At the end of a drone's spray boom, a carbon tube 12 mm outside with a 3.1 mm notch in the top of its end, something has to hold the nozzle upright and bring it liquid at 3 bar. From the boom's axis, a hose of 4.5 mm bore arrives level from the aircraft's side 45 mm down, and the nozzle, with an M10 x 1 stub 10 mm long, seals against a face 91 mm down and reaches 57 mm further. Branches may push the nozzle's tip with 40 N, at which the boom itself breaks away; 1,000 a year, in constant contact with spray chemicals.

Hose tail, drop tube and boom socket are one PA6-GF30 moulding, so the liquid meets no joint but the hose and the nozzle. The mould parts through all three bores, and each has its own slide.

The socket grips 22 mm of the boom. A key in its floor fits the notch and keeps the nozzle upright. A slit along the top ends in a lug with a screw across it, which clamps the socket on the tube while the adhesive sets and backs it afterwards.

The drop tube is 12.6 mm outside, with a bore of about 7 mm at its top. A push of 40 N at the tip, 130 mm below, bends it with 5.2 N m, or about 30 MPa over 175 mm³. A rib down the outer side stiffens it against pushes along the boom.

At the foot the tube thickens to 15 mm, which leaves 2.5 mm of wall round the thread. The thread is tapped 12 mm deep, so the stub never bottoms.

The model, in CadQuery:

```python
"""Nozzle hanger."""

import math
import cadquery as cq

DRAFT = 1
FINE_DRAFT = 0.6
PILOT = 2.3
CLEAR = 3.2
BOSS_D = 6.5
BOOM_Z = 305
BOOM_D = 12
BOOM_SLEEVE = 17
BOOM_KEY = 3
BARB_Z, HANGER_Z, HANGER_D, STUB = 260, 214, 12.6, 10  # heights of the hose tail and the foot's face on the aircraft, as BOOM_Z is the boom's; the tube's diameter; the nozzle's M10 x 1 stub
PINCH_Z, PINCH_EAR, PINCH_SLIT, PINCH_BOSS, HANGER_RIB = 14, 3.2, 1.4, 7, 10.5  # the lug that pinches the hanger on its boom, and the rib down its outer side
HOSE_BORE = 4.5


def tan(degrees):
    return math.tan(math.radians(degrees))


def peg(at, way, d, length, draft=DRAFT):
    """A round of diameter d at its start, narrowing along its way."""
    return cq.Workplane(obj=cq.Solid.makeCone(d / 2, d / 2 - length * tan(draft), length, cq.Vector(*at), cq.Vector(*way)))


def boom_bore(floor, mouth):
    """The boom's socket, with the key at the top of its floor."""
    bore = peg((floor, 0, 0), (-1, 0, 0), BOOM_D + 0.1, floor - mouth, -0.5)
    tip = 3 - 2 * BOOM_KEY * tan(DRAFT)
    key = (
        cq.Workplane("YZ", origin=(floor, 0, BOOM_D / 2))
        .rect(3, 3)
        .workplane(offset=-BOOM_KEY)
        .rect(tip, tip)
        .loft(ruled=True)
    )
    return bore.cut(key)


def hanger_slit(floor, mouth):
    """The slit that lets the lug pinch the boom."""
    height, spread = PINCH_Z + 8, 2 * (floor - mouth) * tan(0.5)
    return (
        cq.Workplane("YZ", origin=(floor, 0, height / 2))
        .rect(PINCH_SLIT, height)
        .workplane(offset=mouth - floor)
        .rect(PINCH_SLIT + spread, height + spread)
        .loft(ruled=True)
    )


low, r = HANGER_Z - BOOM_Z, HANGER_D / 2
tail = BARB_Z - BOOM_Z

sleeve = (
    cq.Workplane("XY")
    .polyline([(-12, 0), (-12, BOOM_SLEEVE / 2), (12, BOOM_SLEEVE / 2), (13.4, 4), (13.5, 0)])
    .close()
    .revolve(360, (0, 0, 0), (1, 0, 0))
)
tube = (
    cq.Workplane("XZ")
    .polyline([(0, low), (r + 1.2, low), (r + 1.2, low + STUB + 5), (r, low + STUB + 7), (r, -18), (r + 1.5, -13), (r + 1.5, -2), (0, -2)])
    .close()
    .revolve(360, (0, 0, 0), (0, 1, 0))
)
barb = (
    cq.Workplane("XY", origin=(0, 0, tail))
    .polyline([(0, 0), (0, HOSE_BORE / 2), (-19, HOSE_BORE / 2), (-19, HOSE_BORE / 2 + 0.3), (-23, HOSE_BORE / 2 - 0.1), (-23, 0)])
    .close()
    .revolve(360, (0, 0, 0), (1, 0, 0))
)
lug = (
    cq.Workplane("XZ")
    .placeSketch(
        cq.Sketch()
        .polygon([(9, 5), (4.5, PINCH_Z + 6), (-4.5, PINCH_Z + 6), (-9, 5), (9, 5)])
        .vertices(">Y")
        .fillet(4.5)
    )
    .extrude(PINCH_EAR, both=True, taper=DRAFT)
)
rib = (
    cq.Workplane("XZ", origin=((r - 1 + HANGER_RIB) / 2, 0, (tail - 7) / 2))
    .placeSketch(cq.Sketch().rect(HANGER_RIB - r + 1, -7 - tail).vertices().fillet(2))
    .extrude(1.2, both=True, taper=DRAFT)
)

hanger = (
    sleeve.union(tube)
    .union(barb)
    .union(lug)
    .union(peg((0, 1, PINCH_Z), (0, 1, 0), BOSS_D, PINCH_BOSS - 1))
    .union(rib)
)

# the boom's slit socket, the hose tail's bore and the bore of the drop tube
hanger = (
    hanger.cut(boom_bore(10, -13))
    .cut(hanger_slit(9.5, -13))
    .cut(peg((-2, 0, tail), (-1, 0, 0), 2.2, 22, -0.5))
    .cut(peg((0, 0, -9), (0, 0, -1), 7.2, -9 - low, -0.5))
)

# the pinch screw's pilot and clearance holes
hanger = (
    hanger.cut(peg((0, PINCH_BOSS + 1, PINCH_Z), (0, -1, 0), PILOT + 0.1, PINCH_BOSS + 1, FINE_DRAFT))
    .cut(peg((0, 0, PINCH_Z), (0, -1, 0), CLEAR, PINCH_EAR + 1, -FINE_DRAFT))
)

hanger = hanger.cut(cq.Workplane("XY", origin=(0, 0, low - 1)).circle(10 / 2).extrude(STUB + 3))  # M10 x 1

result = hanger
```
